The turret of our demolition machine swings its front corners out past the tracks, and they will hit walls. Design the right-hand corner guard.

Datum: the slewing axis and the deck's top; x forward, y to the right. The hood's skin above is at x = 545 and y = 390, with a 110 mm corner radius, and starts 226 mm over the deck. The guard should follow that line and stand out no more than 5 mm. Inboard it ends at a wall whose face is at y = 165; rearward a side panel begins at x = 296, 46 mm over the deck, and its edge slopes forward to x = 421 at the top. The sill behind that panel stands on to x = 305, up to 81 mm over the deck.

The deck is 19 mm thick and ends 46 mm inside the skin. Its three 11 mm holes are at (345, 325), (467, 312) and (480, 205), reached from below only.

The slewing drive can press the corner on a wall with 7 kN. 150 a year.

The guard needs a thick foot to take threads from below, a thinner wall, and a round corner that runs through both. Welded up, that is a rolled plate, a shaped foot and long seams. As a sand casting it is one piece, and a simple pattern suits 150 a year. I choose ductile iron, because grey iron would crack when it hits a wall.

The foot is 36 mm thick and reaches 84 mm inward from the skin line, so that all three M10 threads lie in solid metal.

Above it the wall thins from 19 to 11 mm at the top. With 7 kN at the upper edge, 187 mm over the foot, and 200 mm of wall sharing it, the root sees 7,000 × 187 / (200 × 19² / 6) = 109 MPa.

The face stands out 4 mm at the foot's top and leans back to the skin line, which also gives the mould its draft. It ends 3 mm below the hood. The rear end slopes like the panel beside it.

The model, in CadQuery:

```python
"""Bumper right. Here y runs to the left, so that the guard lies at negative y, and the deck's top is at z = 499.05."""

import math
import cadquery as cq

T5 = 4.76
T19 = 19.05


def polar(radius, angle, about=(0, 0)):
    return (about[0] + radius * math.cos(math.radians(angle)), about[1] + radius * math.sin(math.radians(angle)))


DECK_Z = 480
DECK_TOP = DECK_Z + T19
HOOD_HALF = 390
HOOD_FRONT = 545
HOOD_CORNER = 110
SLOT_HALF = 160
BUMPER_TOP, BUMPER_END, BUMPER_WALL, BUMPER_FOOT, BUMPER_LIP = 722, 310, 11, 36, 85
BUMPER_BOLTS = [(345, HOOD_HALF - 65), polar(HOOD_CORNER - 65, 45, (HOOD_FRONT - HOOD_CORNER, HOOD_HALF - HOOD_CORNER)), (HOOD_FRONT - 65, 205)]
WINDOW_END = 425


def section(plane, origin):
    """The casting's profile, with its outer and inner bends rounded."""
    high, wall, lip, foot = BUMPER_TOP - DECK_TOP, BUMPER_WALL, BUMPER_LIP, BUMPER_FOOT
    outer = math.degrees(math.atan2(foot, 1))
    inner = math.degrees(math.atan2(high - foot, 4))
    outer_back = (foot - 1) * math.tan(math.radians(outer / 2))
    inner_back = 10 * math.tan(math.radians(inner / 2))
    return (
        cq.Workplane(plane, origin=origin)
        .moveTo(1 - lip, 0)
        .lineTo(3 - outer_back, 0)
        .tangentArcPoint(polar(outer_back, outer, (3, 0)), relative=False)
        .lineTo(4, foot)
        .lineTo(0, high)
        .lineTo(-wall, high)
        .lineTo(*polar(inner_back, inner, (-4 - wall, foot)))
        .tangentArcPoint((-4 - wall - inner_back, foot), relative=False)
        .lineTo(-lip, foot)
        .close()
    )


def bumper_body():
    """The casting before it is drilled."""
    start = SLOT_HALF + T5 + 0.5
    centre_x, centre_y = HOOD_FRONT - HOOD_CORNER, HOOD_HALF - HOOD_CORNER

    front = section("XZ", (HOOD_FRONT, centre_y, DECK_TOP)).extrude(centre_y - start)
    corner = section("XZ", (HOOD_FRONT, centre_y, DECK_TOP)).revolve(90, (-HOOD_CORNER, 0, 0), (-HOOD_CORNER, 1, 0))
    side = section("YZ", (centre_x, HOOD_HALF, DECK_TOP)).extrude(BUMPER_END - centre_x)

    side_end = (
        cq.Workplane("XZ", origin=(0, 400, 0))
        .polyline([(BUMPER_END - 1, DECK_TOP - 1), (BUMPER_END + 1, DECK_TOP - 1), (BUMPER_END, DECK_TOP + BUMPER_FOOT), (BUMPER_END + 1, 560), (WINDOW_END, BUMPER_TOP + 1), (BUMPER_END - 1, BUMPER_TOP + 1)])
        .close()
        .extrude(200)
    )
    front_end = (
        cq.Workplane("YZ", origin=(400, 0, 0))
        .polyline([(start - 1, DECK_TOP - 1), (start + 1, DECK_TOP - 1), (start, DECK_TOP + BUMPER_FOOT), (start + 4, BUMPER_TOP + 1), (start - 1, BUMPER_TOP + 1)])
        .close()
        .extrude(200)
    )
    return front.union(corner).union(side).cut(side_end).cut(front_end)


def make_bumper_left():
    bolts = (
        cq.Workplane("XY", origin=(0, 0, DECK_TOP - 1))
        .pushPoints(BUMPER_BOLTS)
        .circle(10 / 2)
        .extrude(BUMPER_FOOT + 2)
    )
    return bumper_body().cut(bolts)


def make_bumper_right():
    return make_bumper_left().mirror("XZ")


result = make_bumper_right()
```
